Needed: the vertical slide of an engraving router, which holds the spindle and runs at least 55 mm up and down between two plates 120 mm apart. 1,500 a year.

From the lifting screw's axis, y rearward:
- Two ball bushes, 21 mm diameter and 57 long, at x ±27, y 0. They must not be squeezed out of round.
- Ball nut: body 24 diameter, 30 long; flange 40 across, 30 over its flats, 10 thick, on top; four M4 on a 32 mm circle.
- Spindle: plain 52 mm cylinder, 88 long, at y -63. The user must be able to loosen it and shift it by 25 mm.

A fixed beam stands at y 24. Side walls come within 41.5 mm of the axis. A plunge stall pushes 570 N up the spindle; a cutter at its rated torque pulls 126 N sideways, up to 92 mm below the slide. The spindle gets warm.

Four parallel bores and a clamp call for one section, so I extrude it in 6063-T6, saw it 52 mm high and finish all the bores in one holding. That keeps the spindle parallel to its guides.

Height is tight. The nut's flange sinks 5 mm into a pocket and ends level with the bushes, 57 mm up. That leaves 61 mm of travel, with 1 mm to spare at each end. The flats face the bushes, because the full 40 mm flange would cut into their bores.

The slide is 80 mm wide and ends at y 17, 7 mm short of the beam. An M4 set screw from behind holds each bush; it must be turned only lightly.

A 3 mm slit on the right lets two M5 screws close the 52 mm bore. To hold 570 N at a friction of 0.15, the clamp needs 570 / (0.15 x 2π) = 600 N of hoop tension, which two M5 give easily. The slit is cut last, after boring. Ribs beside the bore shed the spindle's heat.

The part in CadQuery (millimetres):

```python
"""Z slide."""

import math
import cadquery as cq

M4, M4_PITCH = 4, 0.7
M5, M5_CLEAR = 5, 5.5
Z_BUSH_D = 21  # LM12LUU
LEAD_IN = 0.5
NUT_D = 24
NUT_FLANGE_D = 40
NUT_FLATS = 30
NUT_PCD = 32
BLOCK_L = 80
CARRIAGE_W = BLOCK_L
Z_ROD_X = 27
SLIDE_H = 52
SLIDE_REAR, SLIDE_FRONT, SLIDE_NECK, SLIDE_LIP, SLIDE_LIP_W = 17, -15, 26, 0.5, 3
Z_NUT_SUNK, Z_NUT_ROOM, Z_NUT_CORNER = 5, 0.3, 7  # the nut's flange lies in a pocket, level with the bushes' ends
SPINDLE_Y, SPINDLE_D, CLAMP_R, CLAMP_FLAT = -63, 52, 31.5, 30.2
FIN_FRONT, FIN_T, FIN_PITCH, FIN_ROOT, FINS = -13, 3.8, 8.3, 30.5, 5
LUG_T, SLIT_W, LUG_GROOVE, CLAMP_SCREW_X, CLAMP_SCREW_Z = 9.5, 3, 0.7, 34.2, (12, 40)
BOTH = (-1, 1)

NUT_TAP = 12
LUG_Y = SPINDLE_Y + FIN_FRONT
REAR_LUG_T = 2 * FIN_PITCH + FIN_T - LUG_T - SLIT_W
Z_NUT_SEAT = SLIDE_H - Z_NUT_SUNK


def slide_body():
    half, flank, lip = CARRIAGE_W / 2, CARRIAGE_W / 2 - SLIDE_LIP, SLIDE_REAR - SLIDE_LIP_W
    right = [
        (SLIDE_NECK, SPINDLE_Y), (SLIDE_NECK, SLIDE_FRONT - 6), (SLIDE_NECK + 6, SLIDE_FRONT), (flank, SLIDE_FRONT), (flank, lip - SLIDE_LIP),
        (half, lip), (half, SLIDE_REAR),
    ]
    carriage = cq.Workplane("XY").polyline([*right, *[(-u, v) for u, v in reversed(right)]]).close().extrude(SLIDE_H)

    clamp = cq.Workplane("XY", origin=(0, SPINDLE_Y, 0)).circle(CLAMP_R).extrude(SLIDE_H)
    clamp = clamp.cut(
        cq.Workplane("XY", origin=(0, SPINDLE_Y - CLAMP_FLAT - CLAMP_R, 0))
        .box(CARRIAGE_W, CLAMP_R, SLIDE_H, centered=(True, False, False))
    )

    fins = cq.Workplane("XY", origin=(0, LUG_Y, 0)).box(
        CARRIAGE_W, (FINS - 1) * FIN_PITCH + FIN_T, SLIDE_H, centered=(True, False, False)
    )

    # cooling ribs; on the right the first three are the clamp's lugs
    gaps = [
        (side * half, LUG_Y + k * FIN_PITCH + (FIN_PITCH + FIN_T) / 2)
        for side, first in ((-1, 0), (1, 2))
        for k in range(first, FINS - 1)
    ]
    gaps = (
        cq.Workplane("XY")
        .pushPoints(gaps)
        .rect(2 * (half - FIN_ROOT), FIN_PITCH - FIN_T)
        .extrude(SLIDE_H)
        .edges("|Z")
        .fillet(1)
    )
    body = carriage.union(clamp).union(fins).cut(gaps)

    for x in (-CLAMP_SCREW_X, CLAMP_SCREW_X):  # two grooves; the right one marks the line of the clamp's screws
        groove = (
            cq.Workplane("XY")
            .polyline([(x - LUG_GROOVE, LUG_Y), (x + LUG_GROOVE, LUG_Y), (x, LUG_Y + LUG_GROOVE)])
            .close()
            .extrude(SLIDE_H)
        )
        body = body.cut(groove)
    return body


def nut_pocket():
    """The pocket for the nut's flange; it is open to the rear."""
    return (
        cq.Workplane("XY", origin=(0, -NUT_FLANGE_D / 2 - Z_NUT_ROOM, Z_NUT_SEAT))
        .box(NUT_FLATS + 2 * Z_NUT_ROOM, NUT_FLANGE_D + Z_NUT_CORNER, Z_NUT_SUNK, centered=(True, False, False))
        .edges("|Z")
        .fillet(Z_NUT_CORNER)
    )


def clamp_holes(d, y, depth):
    """The clamp's screw holes, from y towards the rear."""
    return (
        cq.Workplane("XZ", origin=(0, y, 0))
        .pushPoints([(CLAMP_SCREW_X, z) for z in CLAMP_SCREW_Z])
        .circle(d / 2)
        .extrude(-depth)
    )


slide = slide_body().cut(nut_pocket())

# H7 bores with a lead-in: spindle and bushes, then the nut
slide = (
    slide.faces(">Z")
    .workplane(origin=(0, 0, 0))
    .pushPoints([(0, SPINDLE_Y)])
    .cskHole(SPINDLE_D, SPINDLE_D + 2 * LEAD_IN, 90)
    .pushPoints([(s * Z_ROD_X, 0) for s in BOTH])
    .cskHole(Z_BUSH_D, Z_BUSH_D + 2 * LEAD_IN, 90)
)
nut_pitch = NUT_PCD / math.sqrt(2)
slide = (
    slide.faces(">Z")
    .workplane(offset=-Z_NUT_SUNK, origin=(0, 0, 0))
    .pushPoints([(0, 0)])
    .cskHole(NUT_D, NUT_D + 2 * LEAD_IN, 90)
    .rarray(nut_pitch, nut_pitch, 2, 2)
    .hole(M4, NUT_TAP)
    # a blind thread is drilled two pitches deeper than it is tapped
    .rarray(nut_pitch, nut_pitch, 2, 2)
    .hole(M4 - M4_PITCH, NUT_TAP + 2 * M4_PITCH)
)

# set screws
slide = (
    slide.faces(">Y")
    .workplane(origin=(0, 0, 0))
    .pushPoints([(s * Z_ROD_X, SLIDE_H / 2) for s in BOTH])
    .hole(M4, SLIDE_REAR - Z_BUSH_D / 2 + 0.5)
)

# clamp
slide = slide.cut(clamp_holes(M5_CLEAR, LUG_Y, LUG_T))
slide = slide.cut(clamp_holes(M5, LUG_Y + LUG_T, SLIT_W + REAR_LUG_T))

# the clamp's slit
slide = slide.cut(
    cq.Workplane("XY", origin=(0, LUG_Y + LUG_T, 0)).box(CARRIAGE_W / 2, SLIT_W, SLIDE_H, centered=False)
)

result = slide
```
